Please design the wiping face of a window robot's round pad. The robot has two, which makes 200,000 a year.

The face lies between the glass, at z 0, and a stiff carrier ring whose underside is at z 4. The ring spans radii of 47.5 to 67.4 mm, with its outer corner rounded by about 1.2 mm, and has small pips 0.8 mm high that should bed into the face and turn it. A side piece, 4 mm thick with an outer radius of 70 mm, is sewn on at z 7.

Suction presses the pad on with 29 N, and the air for it is drawn through the face. While wiping it turns at 70 rpm on damp glass; while standing it has to grip. A friction of at least 0.4 is needed when damp. It must not scratch, and has to survive machine washing.

The face has to wipe, grip and let air through, so it is microfibre pile without a backing film or a coating.

It is 4 mm thick, which fills the space under the carrier and is deep enough for the 0.8 mm pips to bed in. The flat part reaches a radius of 64 mm. Between there and the ring's inner edge at 47.5 mm, 29 N on 5,800 mm² gives about 5 kPa.

The edge turns up with a 6 mm round to z 7. This puts the seam above the glass, where it neither wears nor leaves streaks.

The face is stretched over a last of the ring's shape and trimmed at the seam. Its free inner radius is 66 mm, so the 67.4 mm ring pulls it flat. Grip when soaked remains to be tested.

CAD program (CadQuery, mm):

```python
"""Pad sole. The microfibre that wipes the glass, and that the air passes through."""

import cadquery as cq

PAD_R = 70
PAD_T = 4
SOLE_ROUND = 6
PAD_SEAM_Z = 7


def bonnet(inset):
    """The pad up to its seam, as one solid; with an inset, the room inside its cloth."""
    return (
        cq.Workplane("XY", origin=(0, 0, inset))
        .circle(PAD_R - inset)
        .extrude(PAD_SEAM_Z - inset)
        .faces("<Z")
        .edges()
        .fillet(SOLE_ROUND - inset)
    )


sole = bonnet(0).cut(bonnet(PAD_T))

result = sole
```
